- One of two members that clamp the bottom yoke of a three-limb transformer from both sides and carry its coils. 400 a year.
- Datum: top of the transformer's feet, middle of its length, and the clamped face.
- Feet: two bars, 100 wide, at 230 to each side, with M12 threads 29 out from the clamped face.
- Clamping studs at height 88: two at ±172.5 pass through the yoke in insulating sleeves of 22; two M16 at ±450 pass outside it. Each pulls about 9 kN.
- Coil undersides are at height 220, on blocks 60 high and 35 wide, 81 before and behind each limb. Limbs are 345 apart.
- Upright M12 tie rods at ±172.5, 29 out.
- M10 earth bolts at ±450, height 40.
- Standing load: 4.2 kN on each member.
- Live leads cross over the member, with their undersides at height 175, and run down 65 out from the clamped face.

The part needs a flat face against the yoke, a ledge for the coil blocks and a sole on the feet. A steel channel gives all three: 160 mm high, 50 mm wide, 8 mm thick. Its back clamps the yoke, its upper flange meets the 60 mm blocks and its lower flange stands on the feet. At 50 mm it stays 15 mm short of the live leads, and its top stays 15 mm below them.

It is 960 mm long, which leaves 30 mm beyond the outer studs. The inner stud holes are 22.5 mm for the insulating sleeves, the outer ones 17.5 mm for bare M16. Flange holes of 13.5 mm take tie rods and foot bolts, and two M10 threads in the web take an earth lead.

The web is the weak spot. By estimate it yields at about 12.6 kN on an end stud, still to be tested, so the nuts get only 30 N m.

A rolled 160 channel is 65 mm wide and would reach the live leads, so this one is welded from 8 mm S235 flats, with full penetration at both corners. Inside, the welds stay within 6 mm of the web, clear of nuts and bolt heads. Outside, they are ground flush, so that back, ledge and sole stay flat. It is straightened, drilled and tapped in a jig, and painted. The M10 threads and a circle of 30 mm round each, on the web's side away from the yoke, stay bare for the earth lead.

The part in OpenSCAD (millimetres):

```openscad
// Lower beam.

$fn = 96;

LIMB_PITCH = 345;
PACKETS = [[170, 60], [150, 99], [120, 135], [80, 162]];  // strip width, stack
LIMB_W = PACKETS[0][0];
STACK = PACKETS[len(PACKETS) - 1][1];
FOOT_OFFSET = 230;
PAD_T = 3;
BEAM_H = 160;
BEAM_W = 50;
BEAM_T = 8;
BEAM_L = 960;
BEAM_X = STACK / 2 + PAD_T;
YOKE_RISE = PAD_T + LIMB_W / 2;  // middle of a yoke from its beam's outer flange
TIE_X = 113;
END_STUD_Y = 450;
SLEEVE_HOLE = 22.5;
BEAM_LUG_Z = 40;
CLEAR_12 = 13.5;
CLEAR_16 = 17.5;
BOTH = [-1, 1];
eps = 0.01;

// Hole through the back of the channel, along x.
module web_hole(d, y, z)
    translate([-eps, y, z])
        rotate([0, 90, 0])
            cylinder(d = d, h = BEAM_T + 2 * eps);

// Hole through the flange whose lower face is on z.
module flange_hole(d, y, z)
    translate([TIE_X - BEAM_X, y, z - eps])
        cylinder(d = d, h = BEAM_T + 2 * eps);

// Channel with its back on x = 0 and its outer flange on z = 0.
module core_beam(outer_holes, d)
    difference() {
        translate([0, -BEAM_L / 2, 0])
            cube([BEAM_W, BEAM_L, BEAM_H]);
        translate([BEAM_T, -BEAM_L / 2 - eps, BEAM_T])
            cube([BEAM_W - BEAM_T + eps, BEAM_L + 2 * eps, BEAM_H - 2 * BEAM_T]);
        for (s = BOTH) {
            web_hole(SLEEVE_HOLE, s * LIMB_PITCH / 2, YOKE_RISE);
            web_hole(CLEAR_16, s * END_STUD_Y, YOKE_RISE);
            flange_hole(CLEAR_12, s * LIMB_PITCH / 2, BEAM_H - BEAM_T);
            flange_hole(d, s * outer_holes, 0);
        }
    }

difference() {
    core_beam(FOOT_OFFSET, CLEAR_12);
    for (s = BOTH)
        web_hole(10, s * END_STUD_Y, BEAM_LUG_Z);  // earth lead
}
```
